The wafer stage of a mask aligner turns in a crossed roller bearing, and this part must clamp the bearing's inner ring and the carrier above it onto a stainless sleeve. Measured from the underside of that ring, which is 40 mm in bore and 52.5 mm outside with the still outer ring close around it, the sleeve's M40 x 1 thread reaches from 1 to 8 mm down, and its plain 36 mm tail runs on to 20 mm down; a 57 mm bore surrounds the place, and a tool can come only from below, through a 60 mm opening that starts 12 mm down. A hand that leans with 100 N on the drawn wafer slide, 291 mm from the axis, tips the carrier over the edge of its 49 mm boss and pulls on the thread with 100 × (291 − 24.5)/24.5 = 1,090 N; the yearly need is 60.

Only the inner ring may be touched, or the stage would not turn. The nut is therefore 50 mm across, 1.25 mm inside the ring's edge all round. It also passes the 60 mm opening at assembly.

It is 6 mm high and catches five turns of the M40 x 1 thread. At 1,090 N the flanks carry 1,090/(5 × π × 39.3 × 0.54) = 3 MPa, and the face 1,090/(π/4 × (50² − 40²)) = 1.5 MPa, so a thicker nut would gain nothing.

The spanner comes from below, as a tube that passes over the sleeve's tail. Four half-round notches, 4 mm wide and 2.5 mm high, are milled into the lower outer edge, where its pins reach them; the upper face stays whole for the ring.

Face and thread are turned in one chucking, so that the nut pulls square on the bearing. Bronze CuSn12 does not seize on the stainless sleeve, as a stainless nut could.

CAD program (build123d, mm):

```python
"""Rotor nut. z points up; the underside of the bearing's inner ring lies at z = 82."""

import math
from build123d import *

X, Y, Z = Vector(1, 0, 0), Vector(0, 1, 0), Vector(0, 0, 1)
CUT = Mode.SUBTRACT
BEARING_D = 40
BEARING_Z = (82, 92)


def polar(radius, angle):
    return (radius * math.cos(math.radians(angle)), radius * math.sin(math.radians(angle)))


def aim(at, way, across=None):
    """A place whose z points along way."""
    return Location(Plane(at, (Y if abs(way.X) > 0.9 else X) if across is None else across, way))


def rod(d, places, way, length, mode=Mode.ADD):
    """Cylinders that start at each place and run along way."""
    with Locations(*[aim(at, way) for at in places]):
        Cylinder(d / 2, length, align=(Align.CENTER, Align.CENTER, Align.MIN), mode=mode)


def bore(d, places, way, depth):
    rod(d, places, way, depth, CUT)


def disc(d, zs, mode=Mode.ADD, at=(0, 0)):
    rod(d, [(*at, zs[0])], Z, zs[1] - zs[0], mode)


zs = (BEARING_Z[0] - 6, BEARING_Z[0])
with BuildPart() as nut:
    disc(BEARING_D + 10, zs)
    disc(BEARING_D, zs, CUT)
    bore(4, [(*polar(BEARING_D / 2 + 5, a), zs[0]) for a in range(0, 360, 90)], Z, 2.5)  # for a pin spanner

result = nut.part
```
